This block carries the pan's pin in a 120 g balance and moves only up and down, by less than 0.1 mm. x and y are from the pin's axis, z from the lower guide.

Guide flexures, 6.5 mm wide, hinge at x ±9, y 10.5, on z 0 and z 51; their M2.5 screws are at y 5.9. A coupling flexure lies against y 10.9 and hinges at z 19.5, with its M2.5 screw at z 14.9. All must be free for 1.5 mm from the hinge.

The 6 mm pin slides in two bushes, 8 mm outside and 6 mm long, at z 0 to 6 and 44 to 50. Below the upper one sit a clip, a spring and a 12 mm washer, 18 mm high together and fitted from the side. Two 3 mm pins at x ±8, z 20 come in from the lever's side as far as y 3 and must stop the block after 0.2 mm.

The spring brings up to 3.8 N, perhaps 40 mm off the axis. The lever starts at y 11, a cover at y -9.2. The screw that holds the coupling to the lever, at z 40.1, goes in from the cover's side, through this block, with a 6 mm washer; its head ends at y 8.3. We build 3,000 a year.

The hanger ties both guides, the coupling and the pan's pin together, so their seats must be true to each other. It is milled from aluminium bar, and both guide seats are cut in one finishing lap. They are the ends of a block 51 mm high.

The block is 25 mm wide, enough for the outer edges of the flexures. Its front is at y 9, 1.5 mm short of the guide hinges. A small pad stands 1.9 mm further out to meet the coupling, and ends 1.5 mm below its hinge.

One 8 mm bore runs right through and takes both bushes, which keeps them in line. A window 18 mm high and 18.6 mm wide holds washer, spring and clip, and lets them in from the side. The coupling's upper screw goes in through it too, before the spring.

Two columns of 3.2 x 15 mm remain beside the window. They hold the clip down against the spring, at most 3.1 / (2 x 3.2 x 15) = 0.03 MPa. The stop pins pass into 3.4 mm holes, which leave them 0.2 mm of air.

The part in build123d (millimetres):

```python
"""Hanger. z is 13 mm more here than in the brief: the lower guide is at z = 13."""

from build123d import *

CUT = Mode.SUBTRACT
SIDES = (-1, 1)
FLEX_T = 0.1
FLEX_HOLE = 4.6
FLEX_FREE = 1.5
GUIDE_Y = (10.5, 73.5)
GUIDE_Z = (13, 64)
GUIDE_X = (9, 18)
LINK_Y = 11
LINK_Z = 32.5
GUARD = 0.2  # air between the stop pins and their holes in hanger and lever
HANGER_STOPS = [(s * 8, 33) for s in SIDES]
HANGER_STOP_D = 3
HANGER_Y, HANGER_WINDOW = (-6, GUIDE_Y[0] - FLEX_FREE), (39, 57)
BUSH_D = 8


def bore(at, along, d, depth, point=False):
    hole = Solid.make_cylinder(d / 2, depth, Plane(at, z_dir=along))
    return hole + Solid.make_cone(d / 2, 0, 0.3 * d, Plane(Vector(at) + Vector(along) * depth, z_dir=along)) if point else hole


TAP_DRILL = {2.5: 2.05, 3: 2.5, 4: 3.3, 6: 5}


def tapped(at, along, size, depth):
    """A blind thread, drilled 2 mm deeper."""
    return bore(at, along, size, depth) + bore(at, along, TAP_DRILL[size], depth + 2, point=True)


def rounded(points):
    """A face from corners (u, v) or (u, v, radius)."""
    with BuildSketch(mode=Mode.PRIVATE) as sketch:
        Polygon(*[p[:2] for p in points], align=None)
        for u, v, r in (p for p in points if len(p) > 2):
            fillet(sketch.vertices().sort_by_distance((u, v, 0))[0], r)
    face = sketch.face()
    return face if face.normal_at().Z > 0 else -face


def mirrored(half):
    return half + [(-p[0], *p[1:]) for p in reversed(half)]


HANGER_X = GUIDE_X[0] + 3.5
HANGER_OUTLINE = mirrored([(HANGER_X, z) for z in GUIDE_Z])
HANGER_OPENING = mirrored([(9.3, z, 3.3) for z in HANGER_WINDOW])
HANGER_PAD = mirrored([(3.5, LINK_Z - FLEX_HOLE - 3.5), (3.5, LINK_Z - FLEX_FREE)])
HANGER_TAPS = [((s * GUIDE_X[0], GUIDE_Y[0] - FLEX_HOLE, z), (0, 0, way), 2.5, 4.5) for s in SIDES for z, way in zip(GUIDE_Z, (1, -1))]
HANGER_THROUGH = ((0, LINK_Y - FLEX_T, LINK_Z - FLEX_HOLE), (0, -1, 0), 2.5, LINK_Y - BUSH_D / 2 + 0.2)
HANGER_GUARDS = [((x, HANGER_Y[0], z), (0, 1, 0), HANGER_STOP_D + 2 * GUARD, HANGER_Y[1] - HANGER_Y[0]) for x, z in HANGER_STOPS]
BUSH_BORE = ((0, 0, GUIDE_Z[1]), (0, 0, -1), BUSH_D, GUIDE_Z[1] - GUIDE_Z[0])

with BuildPart() as hanger:
    with BuildSketch(Plane.XZ.offset(-HANGER_Y[1])):
        add(rounded(HANGER_OUTLINE))
        add(rounded(HANGER_OPENING), mode=CUT)
    extrude(amount=HANGER_Y[1] - HANGER_Y[0])
    with BuildSketch(Plane.XZ.offset(FLEX_T - LINK_Y)):
        add(rounded(HANGER_PAD))
    extrude(amount=LINK_Y - FLEX_T - HANGER_Y[1])
    add([tapped(*tap) for tap in HANGER_TAPS] + [bore(*hole) for hole in (HANGER_THROUGH, BUSH_BORE, *HANGER_GUARDS)], mode=CUT)

result = hanger.part
```
